- Fills the gap where a pivot pin or sliding shaft, both 2 mm, passes an empty layer in a stack of flat links and rails. Without it the link could wander sideways.
- The gap is one sheet thick, nominally 2 mm plus 0.05 mm of running play on each side. The neighbouring sheets all come from one panel, whose thickness varies from batch to batch.
- On one side it may lie against a rail with a 2.4 mm slot, and must not sink into it. On the other is a link end of 4 mm radius, past which it should not stick out.
- It may turn or stand still. Side load is under 1 N.
- Six per toy lift, 300,000 a year; it must cost next to nothing.

The gap follows the panel's real thickness, so the surest spacer is a disc from that same panel. I laser-cut it from 2 mm plywood, out of the space left between larger pieces. A moulded or bought washer would keep its own thickness and leave the stack loose or tight whenever the sheet changed.

The outside diameter is 6 mm. That covers the 2.4 mm slot with 1.8 mm to spare on each side and stays 1 mm inside the link's round end.

The hole is 2.15 mm, so the disc slips over a 2 mm pin or shaft and is held only by its neighbours. About 1.9 mm of wood remains round the hole, enough for a piece that carries almost nothing. Both faces are alike, so either can go first.

CAD program (OpenSCAD, mm):

```openscad
// Spacer.

$fn = 96;

T = 2; // sheet thickness
PIVOT_HOLE = 2.15;
SPACER_D = 6; // fills each layer that a fixed pivot or a shaft skips

module spacer() {
    linear_extrude(height = T, center = true)
        difference() {
            circle(d = SPACER_D);
            circle(d = PIVOT_HOLE);
        }
}

spacer();
```
